When a drone's battery is slid home, a latch catches its rear end. Something has to push the front end back, so that the pack doesn't knock between latch and stop in flight. That is this part's job.

It sits on the front stop, an upright plastic wall 30 mm wide and 13 mm high that leans back 1°. With the usual 136 mm pack there are 3.6 mm between wall and pack, measured 8 mm above the tray's floor. Packs vary from 134 to 138 mm, which makes it 5.6 to 1.6 mm. The pack weighs 372 g and its edges are rounded by 2 mm. A thumb pushes it in, so the resistance must stay low. Dew reaches the bay. One per drone, 2,000 a year.

A gap that varies by 4 mm, closed with a light push, asks for soft foam. A block with adhesive on its back, cut on a steel-rule die, needs almost no tooling.

It is 7 mm thick. A 5 mm pad would stop 0.6 mm short of the shortest pack, which could then knock in flight; this one is squeezed by 1.4 mm even there. The usual pack squeezes it by 3.4 mm, and the longest down to 1.6 mm. That is just under a quarter of its thickness, which calls for a soft open-cell polyether foam; damp doesn't break that down.

I keep the face small, 12 mm wide and 10 mm high, to hold down the force at that last squeeze. Centred 8 mm up, it covers 3 to 13 mm: above the pack's rounded edge and up to the top of the wall. The corners are rounded by 1 mm.

The part in build123d (millimetres):

```python
"""Battery end pad.

The origin is the middle of its adhesive back, 8 mm above the tray's floor when fitted. x runs along the wall's height, y across the wall, and z toward the pack."""

from build123d import *

END_PAD = (10, 12, 7)


def rounded(corners, radius=0):
    """A face through corners (x, y) or (x, y, radius)."""
    with BuildSketch(mode=Mode.PRIVATE) as sketch:
        Polygon(*[c[:2] for c in corners], align=None)
        for c in corners:
            if r := c[2] if len(c) > 2 else radius:
                fillet(sketch.vertices().sort_by_distance((c[0], c[1], 0))[0], r)
    return sketch.sketch


def oblong(x0, x1, y0, y1):
    return [(x0, y0), (x1, y0), (x1, y1), (x0, y1)]


def end_pad_corners():
    return [(x, y, 1) for x, y in oblong(-END_PAD[0] / 2, END_PAD[0] / 2, -END_PAD[1] / 2, END_PAD[1] / 2)]


outline = rounded(end_pad_corners())
thickness = END_PAD[2]
cutouts = ()
holes = ()

with BuildPart() as flat:
    with BuildSketch():
        add(outline)
        for cutout in cutouts:
            add(cutout, mode=Mode.SUBTRACT)
        for d, places in holes:
            with Locations(*places):
                Circle(d / 2, mode=Mode.SUBTRACT)
    extrude(amount=thickness)

result = flat.part
```
